This is the first reduction gear behind the motor in a small brush drive. It turns on a fixed, hardened 2 mm steel pin between two seats 5.75 mm apart. Heights count from the lower seat; leave 0.15 mm of play at each end.

A brass pinion drives it from 9.0 mm away: 9 teeth, module 0.5, shift +0.4, from −0.45 to 3.55 mm. The ratio is 3 to 1.

It drives a nylon wheel 11.06 mm away, at 3.4 to 1: 34 teeth, module 0.5, shift −0.4, from 3.4 to 5.6 mm. Below that wheel, on the same axis, is a pinion 7 mm across that must be cleared. All teeth have a 20° pressure angle.

Speed is 1,800 rpm in both directions. Torque is 4 mN·m running and 27 mN·m stalled. It is greased once, for life. We build 200,000 drives a year, with one of these in each.

The two ratios fix the teeth: 27 on the wheel and 10 on the pinion above it. Acetal suits both neighbours, since it slides well on brass and on nylon, and it can run directly on the steel pin without a bush. The bore is 2.1 mm.

Moulding makes both rows of teeth in one piece, and in one half of the tool so that they stay concentric.

The wheel is 2.5 mm thick and 14.1 mm across, which passes the neighbouring pinion by 0.5 mm. A recess in its underside leaves a 1.4 mm web and a rim of the same thickness, so the wheel cools evenly and stays round.

The small pinion carries the higher load: 27 / 2.5 = 10.8 N at stall, over a 2.2 mm face. Its roots are full rounds, without a corner to start a crack, and lie 0.05 mm deeper than standard to clear the nylon wheel's tips.

CAD program (build123d, mm):

```python
"""First gear. The lower seat, from which the brief counts heights, lies at Z = 2.85."""

from collections import namedtuple
from math import acos, cos, degrees, pi, radians, sin, tan
from build123d import *

DRAFT = 1
ROOT_R = 0.4
LEAD_IN = 0.3
Toothing = namedtuple("Toothing", "teeth module shift")
FIRST_WHEEL = Toothing(27, 0.5, -0.4)
FIRST_PINION = Toothing(10, 0.5, 0.4)
SECOND_PINION = Toothing(9, 0.6, 0.4)
PRESSURE_ANGLE = 20
TIP_RELIEF = 0.05  # keeps a land on the pinions' teeth
ROOT_RELIEF = 0.05  # keeps the moulded pinions' round roots clear of their wheels' tips
BACKLASH = 0.1  # in each mesh
FIRST_WHEEL_Z, FIRST_FACE = 3, 2.5  # under the second wheel, which leaves its pin a deep seat above
SECOND_WHEEL_Z, SECOND_FACE = 6.25, 2.2
GEAR_RIM, GEAR_WEB, GEAR_HUB_D, GEAR_BORE = 1.4, 1.4, 4.4, 2.1
GEAR_TOP_Z = SECOND_WHEEL_Z + SECOND_FACE
STANDING = (Align.CENTER, Align.CENTER, Align.MIN)


def polar(centre, radius, angle):
    return centre[0] + radius * cos(radians(angle)), centre[1] + radius * sin(radians(angle))


def boss(d, root_z, tip_z, at=(0, 0), draft=0, mode=Mode.ADD):
    """A round boss, d across at its tip and wider at its root by the draft."""
    height = abs(tip_z - root_z)
    with Locations(Plane((*at, root_z), x_dir=(1, 0, 0), z_dir=(0, 0, tip_z - root_z))):
        if draft:
            Cone(d / 2 + height * tan(radians(draft)), d / 2, height, align=STANDING, mode=mode)
        else:
            Cylinder(d / 2, height, align=STANDING, mode=mode)


def bore(d, mouth_z, end_z, at=(0, 0), draft=0, lead_in=0):
    """A hole, d across at its end, with a 45 degree lead-in at its mouth."""
    boss(d, mouth_z, end_z, at, draft, Mode.SUBTRACT)
    if lead_in:
        with Locations(Plane((*at, mouth_z), x_dir=(1, 0, 0), z_dir=(0, 0, end_z - mouth_z))):
            Cone(d / 2 + lead_in, d / 2 - lead_in, 2 * lead_in, align=STANDING, mode=Mode.SUBTRACT)


def ring_recess(inner_r, outer_r, mouth_z, floor_z):
    """A ring-shaped pocket with leaning sides and a blended floor."""
    lean = abs(mouth_z - floor_z) * tan(radians(3 * DRAFT))
    with BuildSketch(Plane.XZ) as section:
        Polygon((inner_r, mouth_z), (outer_r, mouth_z), (outer_r - lean, floor_z), (inner_r + lean, floor_z), align=None)
        fillet(section.vertices().group_by(Axis.Y)[0 if floor_z < mouth_z else -1], ROOT_R)
    revolve(section.sketch, Axis.Z, mode=Mode.SUBTRACT)


def tip_radius(gear):
    return gear.module * (gear.teeth / 2 + 1 + gear.shift) - (TIP_RELIEF if gear.shift > 0 else 0)


def root_radius(gear):
    return gear.module * (gear.teeth / 2 - 1.25 + gear.shift) - (ROOT_RELIEF if gear in (FIRST_PINION, SECOND_PINION) else 0)


def gear_outline(gear, z):
    """Involute teeth; each root is one full round that runs smoothly into both flanks. The first tooth points along X."""
    teeth, module, shift = gear
    alpha, pitch = radians(PRESSURE_ANGLE), 360 / teeth
    base_r, tip_r, root_r = module * teeth / 2 * cos(alpha), tip_radius(gear), root_radius(gear)
    thickness = module * (pi / 2 + 2 * shift * tan(alpha)) - BACKLASH / 2
    half_tooth = thickness / (module * teeth) + tan(alpha) - alpha
    half_gap = pi / teeth - half_tooth
    foot_r = root_r * cos(half_gap) / (1 - sin(half_gap))
    flank_r = max(base_r, foot_r)

    def flank(radius, side, tooth):
        roll = acos(min(base_r / radius, 1))
        half = half_tooth - tan(roll) + roll
        return polar((0, 0), radius, tooth * pitch + side * degrees(half))

    with BuildSketch(Plane.XY.offset(z)) as outline:
        with BuildLine():
            for tooth in range(teeth):
                for side in (-1, 1):
                    ThreePointArc(*[flank(r, side, tooth) for r in (flank_r, (flank_r + tip_r) / 2, tip_r)])
                    if foot_r < flank_r:
                        Line(flank(foot_r, side, tooth), flank(flank_r, side, tooth))
                ThreePointArc(flank(tip_r, -1, tooth), polar((0, 0), tip_r, tooth * pitch), flank(tip_r, 1, tooth))
                ThreePointArc(flank(foot_r, 1, tooth), polar((0, 0), root_r, (tooth + 0.5) * pitch), flank(foot_r, -1, tooth + 1))
        make_face()
    return outline.sketch


def toothed(gear, foot_z, top_z):
    extrude(gear_outline(gear, foot_z), top_z - foot_z, dir=(0, 0, 1))


wheel_top = FIRST_WHEEL_Z + FIRST_FACE
with BuildPart() as gear:
    toothed(FIRST_WHEEL, FIRST_WHEEL_Z, wheel_top)
    toothed(FIRST_PINION, wheel_top, GEAR_TOP_Z)
    ring_recess(GEAR_HUB_D / 2, root_radius(FIRST_WHEEL) - GEAR_RIM, FIRST_WHEEL_Z, wheel_top - GEAR_WEB)
    bore(GEAR_BORE, GEAR_TOP_Z, FIRST_WHEEL_Z, lead_in=LEAD_IN)

result = gear.part
```
